- Job: close the opening in a robot's elbow through which the joint's motor goes in and out.
- Datum: the motor's axis and the elbow's joint face; X and Y lie in that face. A gasket of 1.25 mm lies between.
- The opening is a 116 mm circle on the axis, drawn out to a 32 mm circle at (76, 24).
- The motor stands out 43 mm. Its encoder socket lies between X -17 and -3, reaches Y 54, and stands 22 to 36 mm out.
- M4 threads at (-37.3, 53.2), (5.7, -64.8), (106, 34) and (60, 50).
- It moves with the arm through dust and splashes, near people's hands.
- One per robot, 300 robots a year.

The cap follows the opening: a cone over the motor and a low lobe over the extension. The cone goes from 144 mm across at the joint to 120 mm at its end and is 78 mm high. Its inside clears the corner of the encoder socket by about 2.5 mm. The lobe is only 24 mm high, as nothing stands out there.

It is sand cast in A356 over a core, mouth down; the cone's slope serves as draft. The wall is 9 mm at the cone's rim and 6 at the lobe's, to press the gasket evenly, and about 5 at the end. Two of the screws stand under the cone's slope. Their 8 mm counterbores therefore run 62 mm up, until they come out of the side, and a key can enter parallel to the axis. Bosses inside keep metal round each one, so none opens into the cap. Every head seats on 8 mm. The cap is tumbled before painting to take off sharp edges.

The part in build123d (millimetres):

```python
"""J3 cap."""

import math
from dataclasses import dataclass
from functools import cache
from build123d import *

ELBOW_RISE = 100  # J3 to the forearm's axis
STOCK = 2.5  # on cast faces that are machined
DRAFT = 1.5
CAP_WALL = 5
GASKET = 1.25
J3_CAP_SEAT = -78
J3_CAP_R, J3_CAP_END_R, J3_CAP_HIGH, J3_CAP_STEP = 72, 60, 78, 24
J3_CAP_LOBE = ((10, 3, 52), (84, 30, 32))
THREADS = {3: (0.5, 3.4, 6.5, 5.5, 2.5), 4: (0.7, 4.5, 8, 7, 3), 5: (0.8, 5.5, 10, 8.5, 4), 6: (1, 6.6, 11, 10, 5), 8: (1.25, 9, 15, 13, 6), 10: (1.5, 11, 18, 16, 8), 12: (1.75, 13.5, 20, 18, 10)}


def up(z, x=0, y=0):
    return Plane((x, y, z), (1, 0, 0), (0, 0, 1))


def down(z, x=0, y=0):
    return Plane((x, y, z), (1, 0, 0), (0, 0, -1))


def near(y, x=0, z=0):
    """Faces -Y; its own y is Z."""
    return Plane((x, y, z), (1, 0, 0), (0, -1, 0))


def polar(r, angle):
    return r * math.cos(math.radians(angle)), r * math.sin(math.radians(angle))


def corners(x, y):
    return (x, y), (-x, y), (-x, -y), (x, -y)


def oblong(w, h, r, x=0, y=0):
    return tuple((x + u, y + v, r) for u, v in corners(w / 2 - r, h / 2 - r))


def grown(circles, by):
    return tuple((x, y, r + by) for x, y, r in circles)


def taut(circles):
    """The face inside a band that lies taut round the circles."""
    if len(circles) == 1:
        x, y, r = circles[0]
        return Face(Wire.make_circle(r, up(0, x, y)))
    pairs = list(zip(circles, (*circles[1:], circles[0])))
    normals = [math.atan2(b[1] - a[1], b[0] - a[0]) - math.acos((a[2] - b[2]) / math.dist(a[:2], b[:2])) for a, b in pairs]
    on = lambda c, t: Vector(c[0] + c[2] * math.cos(t), c[1] + c[2] * math.sin(t))
    edges = []
    for (a, b), come, go in zip(pairs, (normals[-1], *normals), normals):
        sweep = (go - come) % math.tau if a[2] > 0 else -((come - go) % math.tau)
        edges += [Edge.make_three_point_arc(on(a, come), on(a, come + sweep / 2), on(a, go)), Edge.make_line(on(a, go), on(b, go))]
    return Face(Wire(edges))


def prism(plane, circles, start, end):
    """The outline on that plane, from one height above it to another."""
    return Solid.extrude(plane.offset(start) * taut(circles), plane.z_dir * (end - start))


def rod(plane, d, start, end, x=0, y=0):
    return prism(plane, ((x, y, d / 2),), start, end)


def drafted(plane, circles, high, draft=DRAFT, edge=0):
    """The outline drawn up from the plane with draft, its top edge rounded."""
    solid = Solid.extrude_taper(taut(circles), Vector(0, 0, high), draft)
    return plane * (solid.fillet(edge, solid.edges().group_by(Axis.Z)[-1]) if edge else solid)


def spun(plane, profile):
    """A profile of (radius, height) turned about the plane's normal."""
    return plane * Solid.revolve(Face(Wire.make_polygon([(r, 0, z) for r, z in profile])), 360, Axis.Z)


@dataclass(frozen=True)
class Flat:
    """A face or a pocket's floor: all within the outline is cleared from that height down to the plane. band: only so wide a rim holds metal."""
    name: str
    on: Plane
    outline: tuple
    high: float = STOCK + 1
    tool: int = 20
    band: float = 0

    def cutters(self):
        return [prism(self.on, self.outline, 0, self.high + 1)]


@dataclass(frozen=True)
class Holes:
    """Drilled holes, depth to the end of the full diameter. thread: tapped so deep; sunk: counterbored to the plane from that height, seat across."""
    name: str
    on: Plane
    points: tuple
    d: float
    depth: float
    thread: float = 0
    sunk: float = 0
    seat: float = 0
    reamed: bool = False

    @property
    def drill(self):
        return round(self.d - THREADS[self.d][0] + 0.001, 1) if self.thread else self.d

    def cutters(self):
        r = self.drill / 2
        profile = [(0, -self.depth - 0.6 * r), (r, -self.depth)]
        profile += [(r, -self.thread), (self.d / 2, -self.thread)] if self.thread else []
        profile += [(self.d / 2, 0), (self.seat / 2, 0), (self.seat / 2, self.sunk), (0, self.sunk)] if self.sunk else [(self.d / 2, 0.1), (0, 0.1)]
        hole = spun(Plane.XY, profile)
        return [hole.moved(self.on.location * Pos(x, y)) for x, y in self.points]

    def listed(self):
        """The threads, as a bought unit lists them."""
        spot = lambda x, y, z: [round(v, 3) for v in self.on.from_local_coords((x, y, z))]
        return [{"male": False, "d": self.d, "pitch": THREADS[self.d][0], "from": spot(x, y, 0), "to": spot(x, y, -self.thread)} for x, y in self.points]


@dataclass(frozen=True)
class Screws:
    """Screws through a joint. The plane is the joint's face and looks toward the heads, which bear grip above it; packing of that is a gasket or a ring.
    All carry a patch that locks them, and seals those whose holes go through."""
    on: Plane
    points: tuple
    d: int
    length: int
    grip: float
    head: str = "ISO4762"
    painted: bool = False
    packing: float = 0

    @property
    def thick(self):
        return self.grip - self.packing

    @property
    def size(self):
        return f"{self.head} M{self.d}x{self.length}"

    @property
    def piece(self):
        return f"{'Painted screw' if self.painted else 'Button screw' if self.head == BUTTON else 'Cap screw'} M{self.d}x{self.length}"

    def tapped(self, name, through=0, on=None):
        pitch = THREADS[self.d][0]
        thread = math.ceil(through + 2 * pitch if through else self.length - self.grip + 2 * pitch)
        return Holes(name, on or self.on, self.points, self.d, thread + math.ceil(2 * pitch), thread)

    def passing(self, name, sunk=0, on=None):
        return Holes(name, (on or self.on).offset(self.thick), self.points, THREADS[self.d][1], self.thick + 0.5, sunk=sunk, seat=THREADS[self.d][2])

    def bosses(self, d, deep):
        """Metal round the tapped holes, so that none opens into the housing."""
        return [rod(self.on, d, -deep, 0, x, y) for x, y in self.points]

    def seats(self):
        return [self.on.location * Pos(x, y, self.grip) for x, y in self.points]


def gasketed(on, points, d, length, thick, head="ISO4762", painted=False):
    """Screws through a cover so thick, and its rubber gasket."""
    return Screws(on, points, d, length, thick + GASKET, head, painted, GASKET)


def machine(*features):
    """Cuts the features from the part that is being built."""
    for feature in features:
        add(feature.cutters(), mode=Mode.SUBTRACT, clean=False)


def creases(part):
    """The sharp inside edges of a casting."""
    faces = {}
    for face in part.faces():
        for edge in face.edges():
            faces.setdefault(edge, []).append(face)
    found = []
    for edge, (a, b) in ((edge, pair) for edge, pair in faces.items() if len(pair) == 2):
        one, other = a.normal_at(edge @ 0.5), b.normal_at(edge @ 0.5)
        if one.dot(other) < 0.98 and part.is_inside(edge @ 0.5 + (one - other).normalized() * 0.2):
            found.append(edge)
    return found


def cut(*solids):
    add(list(solids), mode=Mode.SUBTRACT)


J3_CAP_FACE = near(J3_CAP_SEAT, 0, -ELBOW_RISE)
BUTTON = "ISO7380"
J3_CAP_SCREWS = gasketed(J3_CAP_FACE, (polar(65, 125), polar(65, 275), (106, 34), (60, 50)), 4, 16, 8, painted=True)


def cap_cuts(screws, outline, sunk):
    return Flat("joint face", down(0), outline, tool=63), screws.passing("screws", sunk, Plane.XY)


def cone_cap(profile, edge):
    """A round cap through (radius, height), with the rim of its flat end rounded."""
    solid = spun(Plane.XY, [(0, profile[0][1]), *profile, (0, profile[-1][1])])
    return solid.fillet(edge, solid.edges().filter_by(GeomType.CIRCLE).sort_by(Axis.Z)[-1:])


@cache
def j3_cap_body():
    with BuildPart() as body:
        add(cone_cap([(J3_CAP_R, -STOCK), (J3_CAP_R - 1, 12), (J3_CAP_R - 6, 20), (J3_CAP_END_R, J3_CAP_HIGH)], 7))
        add(drafted(up(-STOCK), J3_CAP_LOBE, J3_CAP_STEP + STOCK, 4, 8))
        fillet(creases(body.part), 6)
    return body.part


@cache
def j3_cap_room():
    with BuildPart() as room:
        add(cone_cap([(J3_CAP_R - 9, -STOCK - 3), (J3_CAP_END_R - 4.5, J3_CAP_HIGH - CAP_WALL)], 4))
        add(drafted(up(-STOCK - 3), grown(J3_CAP_LOBE, -6), J3_CAP_STEP + STOCK + 3 - CAP_WALL, 4, 4))
        cut(*(spun(up(0, x, y), [(0, -10), (7, -10), (9, 60), (0, 60)]) for x, y in J3_CAP_SCREWS.points))
    return room.part


J3_CAP_CUTS = cap_cuts(J3_CAP_SCREWS, oblong(200, 155, 5, 22), 62)


def on(frame, plane, z=0, angle=0):
    return frame * plane.location * Pos(0, 0, z) * Rot(0, 0, angle)


def through(body, frame, clamp, high, *steps):
    """Stations in a clamp's bore, so far before and behind its middle."""
    sign = math.copysign(1, steps[-1] - steps[0] or 1)
    return [(body, on(frame, clamp.on), (0, step, high / 2), (0, sign, 0)) for step in steps]


with BuildPart() as cap:
    add(j3_cap_body())
    cut(j3_cap_room())
    machine(*J3_CAP_CUTS)

result = cap.part
```
